- Top rail along the left or right side of a benchtop unit's case; 80 a year, two per unit.
- Datum: mid-length, at the lower inner edge.
- Corner caps at ±330 mm, 39 x 39 mm, upper outer corner bevelled between 11 mm flats. The posts share this outline and hold a wall in each inner face.
- Each cap's tenon enters 14 mm: 25.7 mm square, one corner cut, 4 mm from inner face and underside, M4 thread at ±323 mm, 23 mm up.
- A 10 mm floor plate hangs from the underside on four M4 screws, 9 mm outward, at 270, 135, 0 and -135 mm.
- A coated 2 mm wall comes up from below, 35 to 37 mm outward, and reaches 5.5 mm above the underside.
- Behind the middle, a console foot is screwed to the inner face by M4 at 180 and 290 mm, 23 mm up.
- Load: at most half of 55 kg, 270 N.

Four things join this rail: the caps, the floor plate, a wall and the console's foot. It is a hollow 6063-T6 extrusion, the same section as the posts, sawn, milled to 660 mm, drilled, tapped and anodised.

The inner and lower walls are 4 mm thick, so an M4 thread cut straight into them has 4/0.7 = 5.7 turns. No nuts are needed inside the closed section. If the floor plate brought the whole load, its four screws would carry 270/4 = 68 N each on average.

A slot 2.5 mm wide and 6 mm deep in the underside takes the coated wall's upper edge. The second slot, in the inner face, is there for the posts and stays empty here.

The threads for floor and console repeat towards both ends: five below, four in the inner face. One piece then serves the left or the right side, and the spare holes stay unused.

The model, in FreeCAD:

```python
"""Side rail, drawn on end: x points outward, y up and z along the rail."""

import FreeCAD as App
import Part
from FreeCAD import Vector

IN_X = 330  # half the length of the rail
RAIL, RAIL_FLAT, RAIL_ROUND = 39, 11, 2  # section of top rails and posts, the flat at each side of its chamfer, and its edges
HOLLOW_IN, HOLLOW_OUT, HOLLOW_KNEE, HOLLOW_ROUND = 4, 30, 16, 1  # the hollow of the sections, from their inner corner
SLOT_AT, SLOT_W, SLOT_DEEP = 34.8, 2.5, 6  # for the coated walls
TENON_L = 14
TENON_CROSS = 23
FLOOR_SCREW_LAP = 9
TONGUE_X = (-310, -160)
CLEAR = {2: 2.4, 3: 3.4, 4: 4.5, 5: 5.5, 8: 9}
PX = Vector(1, 0, 0)
PY = Vector(0, 1, 0)
SIDES = (1, -1)

CROSS_SCREWS = [Vector(0, TENON_CROSS, z * (IN_X - TENON_L / 2)) for z in SIDES]
FLOOR_SCREWS = [Vector(FLOOR_SCREW_LAP, 0, z) for z in (-270, -135, 0, 135, 270)]
TONGUE_SCREWS = [Vector(0, TENON_CROSS, side * z) for side in SIDES for z in (TONGUE_X[0] + 20, TONGUE_X[1] - 20)]


def bar(*points):
    """A bar over the whole length of the rail, from the corners of its section."""
    corners = [Vector(x, y, -IN_X) for x, y in points]
    return Part.Face(Part.makePolygon(corners + corners[:1])).extrude(Vector(0, 0, 2 * IN_X))


def long_edges(shape):
    return [e for e in shape.Edges if e.Length > 2 * IN_X - 1]


def drill(screws, d, way):
    """Holes under the screws, through the wall into the hollow."""
    return [Part.makeCylinder(d / 2, HOLLOW_IN + 2, screw - way, way) for screw in screws]


def hollow_bar():
    """The hollow of rails and posts."""
    hollow = bar((HOLLOW_IN, HOLLOW_IN), (HOLLOW_OUT, HOLLOW_IN), (HOLLOW_OUT, HOLLOW_KNEE), (HOLLOW_KNEE, HOLLOW_OUT), (HOLLOW_IN, HOLLOW_OUT))
    return hollow.makeFillet(HOLLOW_ROUND, long_edges(hollow))


def rail_bar():
    rail = bar((0, 0), (RAIL, 0), (RAIL, RAIL_FLAT), (RAIL_FLAT, RAIL), (0, RAIL))
    rail = rail.makeFillet(RAIL_ROUND, [e for e in long_edges(rail) if min(e.CenterOfMass.x, e.CenterOfMass.y) > 1])
    slots = [
        Part.makeBox(SLOT_W, 2 * SLOT_DEEP, 2 * IN_X, Vector(SLOT_AT, -SLOT_DEEP, -IN_X)),
        Part.makeBox(2 * SLOT_DEEP, SLOT_W, 2 * IN_X, Vector(-SLOT_DEEP, SLOT_AT, -IN_X)),
    ]
    return rail.cut([hollow_bar()] + slots)


holes = drill(CROSS_SCREWS, CLEAR[4], PX)
holes += drill(FLOOR_SCREWS, 4, PY)
holes += drill(TONGUE_SCREWS, 4, PX)  # tapped at both ends, so that it serves either side

result = rail_bar().cut(holes).removeSplitter()
Part.show(result)
```
